The cable space of a 10 kV cubicle needs a front door, 300 a year, that stays shut when an internal arc reaches 30 kPa. From the cubicle's middle line and foot, the opening is 420 mm wide and 40 to 1090 mm high, in a front 500 mm wide below a cover at 1135 mm; four hinges turn 242 mm to the left at heights of 90, 365, 640 and 930 mm, where four 8 mm ribs, 18 mm deep, cross the door and pass its load to them and to four hooks on the right. The hooks are lifted by a 5 mm thick tab that comes through 221.5 mm to the right, 745 to 775 mm high, and rises 12 mm; a 22 mm lock sits 185 mm to the right at 567.5 mm, and a 160 x 240 mm pane is centred at 780 mm. An interlock hasp, 60 mm wide, is welded inside the door on the middle line, with its top at 1048 mm, and can hold 1.9 kN once its play of more than 3 mm is taken up.

The arc pushes with 0.47 x 1.075 m x 30 kPa = 15 kN. With the fifth rib and the deeper ribs asked for below, the ribs, hinges and hooks carry that, so the door itself can be a light pan of 1.5 mm sheet steel, laser-cut and folded.

It is 470 x 1075 mm and laps the opening by 25 mm at the sides, 15 at the head and 10 at the foot, for the seal on its rim. The rims are 20 mm deep, enough to take the ribs' ends, which are 18.

Between ribs the sheet spans up to 282 mm and will bow like a membrane: at 3 mm of bow it is pulled with 0.03 x 282² / (8 x 3 x 1.5) = 66 MPa, and about 90 beside the window. Only an arc test can prove it.

Above the fourth rib, 171 mm of the pan would stand free. At 30 kPa they would bend it there with 0.03 x 470 x 171² / 2 = 206,000 Nmm, or 560 MPa in the rims, and DC01 sheet yields at 280 at most. The hasp can't keep the head shut: its play lets the head out by more than 3 mm, and the seal follows by only 0.6. So the ribs' designer is asked for a fifth rib at 1052 mm, on top of the hasp, with a hinge and a hook of its own. It takes 206 / 0.118 = 1.75 kN over the 463 mm from hinge to hook, and the 49 mm of pan above it bend the rims with only 46 MPa. The pan takes rib and hinge as it is. The cubicle's designer is asked for the hinge's other half and for a slot like those of the other hooks, from 1055 to 1096 mm. The catch strip behind it must reach up to 1090 mm, and the flange that starts there needs a notch 6 mm high.

At 18 mm deep the ribs would be too weak and too soft. The third takes 0.03 x 470 x 282 = 3980 N, which alone it would bear with 3980 x 463 / (8 x 432) = 533 MPa, and S355 yields at 355. The fifth would bow by 5 x 1750 x 463³ / (384 x 210,000 x 3888) = 2.8 mm, and the lowest, with 2.78 kN, by 4.4. So all five are asked for 40 mm deep over their middle 400 mm, where they stand into the opening. The third then bears its load with 3980 x 463 / (8 x 2133) = 108 MPa in the middle, and with 3980 x 42 x (1 - 42 / 463) / (2 x 432) = 176 MPa where its 18 mm deep end begins, 42 mm from the hinge. The fifth and the lowest bow by 0.3 and 0.4 mm. But the hooks have 1.2 mm of play, 0.4 in the ribs and 0.8 behind the catch strip, so the door comes out by 1.2 mm at the hooks and by up to 1.2 / 2 + 0.4 = 1.0 mm in the middle, more than the seal follows. The seal's designer is therefore asked for a soft lip that follows by 2 mm. That the seal holds along head and foot, only the arc test can prove.

The window opening, 120 x 200 mm, leaves the pane 20 mm of lap. The tab's slot, 7 x 43 mm, gives it 1 mm on either side and its full lift.

Folded alone, the pan would let an arc's hot gas out toward the operator: its rims stop 6 mm short of each corner, and the tab doesn't fill its slot. So each corner is closed with a piece of the same sheet, pressed to the 6 mm outside radius of the bends and welded in gas-tight, and the seal lies on it as on the rims. The hook bar's designer is asked for a loose plate of 15 x 53 mm on the tab, from 739 to 792 mm high when the hooks are down, which the gas presses over the slot from inside. It must be of 0.3 mm stainless steel, as the bar that carries the tab lies only 0.4 mm behind the sheet.

The model, in FreeCAD, is of the pan alone, with its corner pieces welded in:

```python
"""Cable door."""

import FreeCAD as App
import Part
from FreeCAD import Vector

SHEET = 2
PAN_R = 4.5
TRAY_SHEET = 1.5
PANEL_GAP = 15
PANEL_FACE = -22
PANEL_FOOT = 30
LOCK_IN = 65
HV_W = 500
HV_DOOR_H = 1075
WINDOW_W = 120
WINDOW_H = 200
WINDOW_Z = 780
HOOK_BAR_X = 221.5
HOOK_BAR_WAY = 6.5
HOOK_BAR_LIFT = 12
HOOK_BAR_TAB = (745, 775)
X, Y, Z = Vector(1, 0, 0), Vector(0, 1, 0), Vector(0, 0, 1)


def about(size, middle=0):
    """The two ends of a size that lies evenly about its middle."""
    return middle - size / 2, middle + size / 2


def oblong(us, vs, radius=0):
    """A rectangular cutter through the panel between two pairs of ends, with rounded corners."""
    box = Part.makeBox(us[1] - us[0], TRAY_SHEET, vs[1] - vs[0], Vector(us[0], PANEL_FACE, vs[0]))
    if radius:
        middle = PANEL_FACE + TRAY_SHEET / 2
        corners = [e for e in box.Edges
                   if abs(e.CenterOfMass.y - middle) < 1e-6]
        box = box.makeFillet(radius, corners)
    return box


def block(width, length, floor_y, rim_y, radius):
    """An upright block about the Z axis, rounded round its floor and at its four corners."""
    box = Part.makeBox(width, rim_y - floor_y, length, Vector(-width / 2, floor_y, -length / 2))
    bends = [e for e in box.Edges
             if e.CenterOfMass.y < rim_y - 1e-6]
    return box.makeFillet(radius, bends)


def tray(width, height, floor_y, rim_y, t, radius):
    """A pan with four folded rims, upright about the origin; its corners are closed with welded-in pieces of the same sheet."""
    outside = block(width, height, floor_y, rim_y, radius + t)
    inside = block(width - 2 * t, height - 2 * t, floor_y + t, rim_y, radius)
    return outside.cut(inside)


def cabinet_door(width, height, *openings):
    """A pan about its own middle; the openings are placed at their heights in the cabinet."""
    piece = tray(width - 2 * PANEL_GAP, height, PANEL_FACE, -SHEET, TRAY_SHEET, PAN_R)
    piece = piece.cut(Part.makeCylinder(22.5 / 2, TRAY_SHEET, Vector(width / 2 - LOCK_IN, PANEL_FACE, 0), Y))
    for opening in openings:
        piece = piece.cut(opening.translated(Z * (-PANEL_FOOT - height / 2)))
    return piece


tab = oblong(about(HOOK_BAR_WAY + 0.5, HOOK_BAR_X), (HOOK_BAR_TAB[0] - 1, HOOK_BAR_TAB[1] + HOOK_BAR_LIFT))

result = cabinet_door(HV_W, HV_DOOR_H, oblong(about(WINDOW_W), about(WINDOW_H, WINDOW_Z), 12), tab)
Part.show(result)
```
